Inside a drone's fuselage, an upright wall parts the avionics bay from the battery well beside it. Measure from the middle of the wall's length and height.
1. It stands between two plates 113 mm apart.
2. It is fixed to posts 10 mm square, centred 188 mm each way along its length. They have M3 threads 35 mm above and below the middle.
3. Battery rails run 2.5 mm outside the posts' outer faces, as far as 123 mm each way from the middle, and the wall must fit between.
4. Power and signal leads up to 8 mm thick cross it in two bundles, 158 mm each way from the middle, at heights from 40 mm below to 6 mm above it. Their insulation must not chafe in vibration.
5. It carries only cable pull and handling.
6. 240 are needed a year.

With 2.5 mm between posts and rails, the wall has to be thin and flat. I rout it from 2 mm phenolic laminate, 386 mm long, so that it ends flush with the posts' outer sides.

It is 112.4 mm high. The 0.6 mm of play lets it slip between the plates without holding them apart. Four 3.4 mm holes take M3 screws into the posts.

Each bundle gets a window 40 mm long and 76 mm high, centred 10 mm below the middle. That covers the whole band of leads and leaves a strip of about 8 mm along the bottom edge. The corners have an 8 mm radius, so that a rubber edge trim can follow them without kinking. The trim keeps the leads off the cut laminate, and at 2 mm the sheet suits a common U section.

The wall is the same from both ends, so one program serves both sides.

CAD program (OpenSCAD, mm):

```openscad
// Spine wall, drawn lying flat: x runs along its length and y up its height, from the middle of both.

$fn = 96;

BODY_H = 119;
PLATE_T = 3;
WALL_T = 2;
FIT = 0.3;  // play at a routed edge
INSIDE_H = BODY_H - 2 * PLATE_T;
WALL_H = INSIDE_H - 2 * FIT;
POST = 10;
WALL_SCREW_Z = 35;
TRAY_W = 216;
TRAY_L = 362;
TRAY_CORNER = [TRAY_W / 2 - POST / 2, TRAY_L / 2 + WALL_T + POST / 2];
SPINE_L = 2 * TRAY_CORNER[1] + POST;
SPINE_WINDOW = [158, -10, 40, 76];  // x, y, length and height of the cable window
SPINE_WINDOW_R = 8;
CLEAR_3 = 3.4;
BOTH = [-1, 1];

function quad(x, y) = [for (sy = BOTH, sx = BOTH) [sx * x, sy * y]];

module pierce(d, points) {
    for (p = points)
        translate(p) circle(d = d);
}

module window(x, y, w, h, radius) {
    translate([x, y])
        offset(r = radius)
            square([w - 2 * radius, h - 2 * radius], center = true);
}

module wall() {
    linear_extrude(height = WALL_T)
        difference() {
            square([SPINE_L, WALL_H], center = true);
            pierce(CLEAR_3, quad(TRAY_CORNER[1], WALL_SCREW_Z));
            for (side = BOTH)
                window(side * SPINE_WINDOW[0], SPINE_WINDOW[1],
                       SPINE_WINDOW[2], SPINE_WINDOW[3], SPINE_WINDOW_R);
        }
}

wall();
```
